Between jobs, a coating machine parks its two nozzles in cups of solvent. This stand holds the cups above the machine's bed.

- Zero is on the bed, midway between the cups. The cups stand at x = ±30 mm.
- Each cup has a 36 mm body that hangs 22 mm below a 43 mm rim. The rims rest 160 mm above the bed. Cups lift out by hand for cleaning.
- The bed has M4 threads at x = ±30 mm, directly under the cups.
- A full cup weighs about 85 g.
- A conveyor rail runs 66 mm behind the cups.
- Solvent and coating drip on it daily.
- 120 a year.

Solvent rules out paint, so I take 1.9 mm stainless 304, passivated. One laser-cut blank with two bends gives a C: a foot, an upright and a shelf, all 120 mm wide. No welding is needed at 120 a year.

The shelf has two 36.5 mm holes, half a millimetre over the cup's body, so cups drop in and hang by their rims. The foot's 4.5 mm holes lie straight below, and a screwdriver reaches them through the empty shelf.

The upright stands 32 mm ahead of the cups, and the C opens toward the conveyor. Two full cups pull on it with 1.7 N at about 31 mm, which leans the top by some 0.05 mm. That is nothing against a cup's opening. Foot and shelf reach 28 mm back, well short of the rail.

CAD program (build123d, mm):

```python
"""Soak stand."""

from build123d import *

X, Y, Z, ORIGIN = Vector(1, 0, 0), Vector(0, 1, 0), Vector(0, 0, 1), Vector()


def grid(xs, ys, zs):
    """All points with these coordinates; a single number stands for itself."""
    xs, ys, zs = (v if isinstance(v, (list, tuple)) else [v] for v in (xs, ys, zs))
    return [Vector(x, y, z) for x in xs for y in ys for z in zs]


def pair(half, middle=0):
    return (middle - half, middle + half)


def shifted(points, by):
    return [p + by for p in points]


SHEET = 1.9
CLEAR = {3: 3.4, 4: 4.5, 5: 5.5, 6: 6.6, 8: 9, 10: 11}
LIFT_X = pair(30)
SOAK_HEIGHT = 160
SOAK_FEET = grid(LIFT_X, 0, 0)
CUT = Mode.SUBTRACT
PLANES, AXES = {"x": Plane.YZ, "y": Plane.XZ, "z": Plane.XY}, {"x": X, "y": Y, "z": Z}


def at(point, way=Z, across=None):
    """A place whose z points along way and whose x points across."""
    if across is None:
        across = Y if abs(way.X) > 0.9 else X
    return Location(Plane(point, x_dir=across, z_dir=way))


def outline(*corners):
    """A polygon of corners (u, v), or (u, v, radius) where it is rounded."""
    with BuildSketch(mode=Mode.PRIVATE) as sketch:
        Polygon(*[c[:2] for c in corners], align=None)
        for u, v, *radius in corners:
            if radius and radius[0]:
                fillet(sketch.vertices().sort_by_distance((u, v, 0))[0], radius[0])
    return sketch.sketch


def pad(sketch, axis, span, mode=Mode.ADD):
    """Extrudes a sketch along an axis; its u and v are the other two axes in their order."""
    extrude(Pos(AXES[axis] * min(span)) * (PLANES[axis] * sketch), abs(span[1] - span[0]), dir=AXES[axis], mode=mode)


def turned(profile, points=(ORIGIN,), way=Z, mode=Mode.ADD):
    """Revolves a closed profile of (diameter, height) or (diameter, height, radius) about way, at each point."""
    with BuildPart(mode=Mode.PRIVATE) as round_body:
        revolve(Plane.XZ * outline(*[(d / 2, *rest) for d, *rest in profile]), Axis.Z)
    with Locations(*[at(p, way) for p in points]):
        add(round_body.part, mode=mode)


def stepped(start, steps, points=(ORIGIN,), way=Z, bore=0, mode=Mode.ADD):
    """A round body from the height start through steps of (diameter, end height)."""
    heights = [start, *(end for _, end in steps)]
    corners = [(d, h) for (d, end), begin in zip(steps, heights) for h in (begin, end)]
    turned([(bore, start), *corners, (bore, heights[-1])], points, way, mode)


def rod(diameter, span, points=(ORIGIN,), way=Z, bore=0, mode=Mode.ADD):
    stepped(span[0], [(diameter, span[1])], points, way, bore, mode)


def drill(diameter, points, way, depth):
    """Holes into the face that looks along way."""
    rod(diameter, (-depth, 0), points, way, mode=CUT)


def folded(path, thickness, axis, span):
    """Sheet folded square along a path, with the metal on the path's right; the inside radius is one thickness."""
    points = [Vector(*p) for p in path]
    ways = [(b - a).normalized() for a, b in zip(points, points[1:])]
    near, far = [], []
    for point, before, after in zip(points, [ORIGIN, *ways], [*ways, ORIGIN]):
        turn = round(before.cross(after).Z)
        other = point + (before + after).cross(Z) * thickness
        near.append((point.X, point.Y, {0: 0, 1: 1, -1: 2}[turn] * thickness))
        far.append((other.X, other.Y, {0: 0, 1: 2, -1: 1}[turn] * thickness))
    pad(outline(*near, *reversed(far)), axis, span)


with BuildPart() as holder:
    folded([(28, 0), (-32, 0), (-32, SOAK_HEIGHT), (28, SOAK_HEIGHT)], SHEET, "x", pair(60))
    drill(36.5, shifted(SOAK_FEET, Z * SOAK_HEIGHT), Z, SHEET)
    drill(CLEAR[4], SOAK_FEET, -Z, SHEET)

result = holder.part
```
